- Lid of the small turret on top of a robotic mower, over its satellite and mobile aerials.
- Datum: 2 mm above the middle of the turret's rim; x across, y rearward, z up.
- Rim: 119 × 176 mm with 19 mm corners, tilted 2.6° up to the rear. It carries a foam gasket, 3 mm thick, to be squeezed to 2, with its top then passing through the datum on the same tilt.
- Four posts, 7.4 mm across, end at z 5 and take 3.5 mm screws from above: (±30, −39) and (±33, 46).
- Radio module: 40 × 44, centred at y −25, top at z 9.5.
- A glued sheet, 1.5 mm thick, will hide the screws.
- People lean on it, and branches brush it. Sun, rain, hosing.
- 3,000 a year.

The aerials need a cover that lets radio through, and the place is sunny, so the cap is moulded in ASA with 2.5 mm walls.

Its rim is cut on the same 2.6° tilt as the turret's, and meets the foam all round. Four wells reach down from the top to the posts. Each has a socket that finds its post, and a 2.5 mm floor that lands on it at z 5. Plastic therefore stops on plastic, and the gasket stays at 2 mm however hard the screws are driven or somebody leans on the cap.

The roof rises to a flat seat at z 20.5, well over the radio. The 1.5 mm sheet lies there and covers all four wells, so no water stands in them.

Ribs, 1.6 mm thick and mostly 8 mm apart, run up the slope round the seat. The mould parts on the tilted rim, and the gate is at the rear.

The part in build123d (millimetres):

```python
"""Turret cap, in the whole mower's coordinates: the brief's datum lies at (0, -183, 317)."""

import math
from functools import cache
from build123d import *

DRAFT = 1  # walls that look upright lean by this
SLIM_DRAFT = 0.6  # ribs, pins and deep cores
ROOT_R = 1
CLEAR = {2.9: 3.3, 3: 3.4, 3.5: 4, 4: 4.5, 4.2: 4.7, 5: 5.5}
TURRET_HALF = [(59.5, -271, 19), (59.5, -95, 19)]
TURRET_RIM = 317
TURRET_TILT = 2.6
TURRET_TOP = 339
TURRET_Y = -183
CAP_FOOT, CAP_CROWN = [(50, -256, 17), (50, -104, 17)], [(42, -238, 20), (42, -121, 19)]
CAP_SCREWS = [(30, -222), (33, -137)]  # under the panel


def slope(angle):
    return math.tan(math.radians(angle))


def paired(points):
    """Each point and its twin on the other side."""
    return [(side * p[0], *p[1:]) for p in points for side in (1, -1)]


def both(half):
    """A whole outline from the corners of its left half."""
    return [*half, *[(-c[0], *c[1:]) for c in reversed(half) if c[0]]]


def oblong(x0, x1, y0, y1, r=0):
    return [(x1, y0, r), (x1, y1, r), (x0, y1, r), (x0, y0, r)]


def outline(corners, inset=0, z=0):
    """A closed wire through corners (x, y) or (x, y, radius), its sides moved in by inset."""
    points = [Vector(c[0], c[1], z) for c in corners]
    hand = math.copysign(1, sum(a.cross(b).Z for a, b in zip(points, points[1:] + points[:1])))
    turns = []
    for k, (corner, point) in enumerate(zip(corners, points)):
        a, b = (point - points[k - 1]).normalized(), (points[(k + 1) % len(points)] - point).normalized()
        point += Vector(-a.Y - b.Y, a.X + b.X) * (hand * inset / (1 + a.dot(b)))
        angle = math.atan2(a.cross(b).Z, a.dot(b))
        if len(corner) < 3 or not corner[2]:
            turns.append([point])
            continue
        r = max(corner[2] - inset * hand * math.copysign(1, angle), 0.4)
        reach = r * math.tan(abs(angle) / 2)
        turns.append([point - a * reach, point + (b - a).normalized() * r * (1 / math.cos(angle / 2) - 1), point + b * reach])
    edges = []
    for turn, following in zip(turns, turns[1:] + turns[:1]):
        if len(turn) == 3:
            edges.append(Edge.make_three_point_arc(*turn))
        edges.append(Edge.make_line(turn[-1], following[0]))
    return Wire(edges)


def prism(corners, z0, z1, draft=0, inset=0, at=Plane.XY):
    """The outline raised from z0 to z1, narrowing by the draft as it goes."""
    if draft and all(len(c) > 2 and c[2] for c in corners):
        return at * Solid.make_loft([outline(corners, inset, z0), outline(corners, inset + abs(z1 - z0) * slope(draft), z1)], ruled=True)
    solid = Solid.extrude(Face(outline(corners, inset, z0)), (0, 0, z1 - z0))
    if draft:
        solid = solid.draft([f for f in solid.faces() if abs(f.normal_at().Z) < 0.5], Plane((0, 0, z0), z_dir=(0, 0, z1 - z0)), draft)
    return at * solid


def spun(corners, inset=0, angle=360):
    """A section (r, z) turned about z."""
    return Solid.revolve(Plane.XZ * Face(outline(corners, inset)), angle, Axis.Z)


def peg(d, xy, root, tip, draft=0, at=Plane.XY):
    """A round boss or hole of diameter d at its tip, which widens by the draft toward its root."""
    base, length = Plane((xy[0], xy[1], root), x_dir=(1, 0, 0), z_dir=(0, 0, tip - root)), abs(tip - root)
    return at * (Solid.make_cone(d / 2 + length * slope(draft), d / 2, length, base) if draft else Solid.make_cylinder(d / 2, length, base))


def rib(a, b, root, tip, t=1.8, at=Plane.XY):
    """A straight rib from a to b, t thick at its tip."""
    length, grow = math.dist(a, b), abs(tip - root) * slope(SLIM_DRAFT)
    blade = prism(oblong(0, length, -t / 2, t / 2), root, tip, SLIM_DRAFT, -grow)
    return at * (Pos(*a) * Rot(Z=math.degrees(math.atan2(b[1] - a[1], b[0] - a[0]))) * blade)


def rooted(d, xy, floor, tip, draft=SLIM_DRAFT, r=ROOT_R):
    """A boss of diameter d at its tip, whose root is rounded into a flat floor."""
    foot, under = d / 2 + abs(tip - floor) * slope(draft), floor - math.copysign(0.5, tip - floor)
    return Pos(*xy) * spun([(0, under), (foot + r + 0.1, under), (foot + r + 0.1, floor), (foot, floor, r), (d / 2, tip), (0, tip)])


def rim_edges(solid, way=1):
    """The edges round the faces that look up, or down."""
    tops = [f for f in solid.faces() if way * f.normal_at().Z > 0.5]
    return [e for e in ShapeList(e for f in tops for e in f.edges()) if sum(e in f.edges() for f in tops) == 1]


def inside_corners(solid, where=lambda middle: True):
    """The edges in which two faces meet in a sharp inside corner, chosen by where their middle lies."""
    sides, corners = {}, []
    for face in solid.faces():
        for edge in face.edges():
            sides.setdefault(edge, []).append(face)
    for edge, faces in sides.items():
        if len(faces) == 2 and where(edge @ 0.5):
            a, b = (face.normal_at(edge @ 0.5) for face in faces)
            corners += [edge] * (a.cross(b).dot(edge % 0.5) < -0.3)
    return corners


TURRET_PLAN = both(TURRET_HALF)
TURRET_SEAM = Pos(0, TURRET_Y, TURRET_RIM) * Rot(X=TURRET_TILT)


def above_seam(by=0.0):
    return TURRET_SEAM * prism(oblong(-200, 200, -200, 200), by, 100)


CAP_POST_Z = 322
CAP_LOW = TURRET_TOP - 24


@cache
def cap_form(inset):
    """The turret's cap without its ribs: a rim on the tilted seam, and a slope up to the panel."""
    with BuildPart() as form:
        add(prism(TURRET_PLAN, 305, 335, 1.5, inset - 0.4))
        add(above_seam(4 - inset), mode=Mode.SUBTRACT)
        fillet(rim_edges(form.part), 3 - inset)
        add(Solid.make_loft([outline(both(CAP_FOOT), inset - 0.5, CAP_LOW), outline(both(CAP_CROWN), inset * 0.7 - 1.5, TURRET_TOP - 1.5 - inset)], ruled=True))
    return form.part


seat, screws = TURRET_TOP - 1.5, paired(CAP_SCREWS)
ribbed = Solid.make_loft([outline(both(CAP_FOOT), -2, CAP_LOW), outline(both(CAP_CROWN), -2.4, seat - 0.6)], ruled=True)
lines = [((x, y0), (x, y1)) for x in range(-24, 25, 8) for y0, y1 in ((-262, -236), (-123, -98))] + [((side * 40, y), (side * 56, y)) for y in range(-224, -130, 8) for side in (1, -1)]
lines += [((side * 30, y - way * 4), (side * x, y + way * reach)) for y, way in ((-226, -1), (-133, 1)) for x, reach in ((45, 32), (56, 16)) for side in (1, -1)]
with BuildPart() as cap:
    add(cap_form(0))
    fillet(inside_corners(cap.part), ROOT_R)
    add([rib(a, b, CAP_LOW + 1, TURRET_TOP, 1.6) & ribbed for a, b in lines])
    add([cap_form(2.5), TURRET_SEAM * prism(oblong(-200, 200, -200, 200), -30, 0)], mode=Mode.SUBTRACT)
    fillet(inside_corners(cap.part, lambda p: abs(p.Z - seat + 2.5) < 0.01), ROOT_R)
    add([rooted(11.5, xy, seat - 2.5, CAP_POST_Z - 1.5, DRAFT) for xy in screws])
    add([peg(7.4, xy, seat, CAP_POST_Z + 2.5, DRAFT) for xy in screws] + [peg(7.6, xy, CAP_POST_Z - 2, CAP_POST_Z, 5) for xy in screws], mode=Mode.SUBTRACT)
    add([peg(CLEAR[3.5], xy, CAP_POST_Z - 1, CAP_POST_Z + 3) for xy in screws], mode=Mode.SUBTRACT)

result = cap.part
```
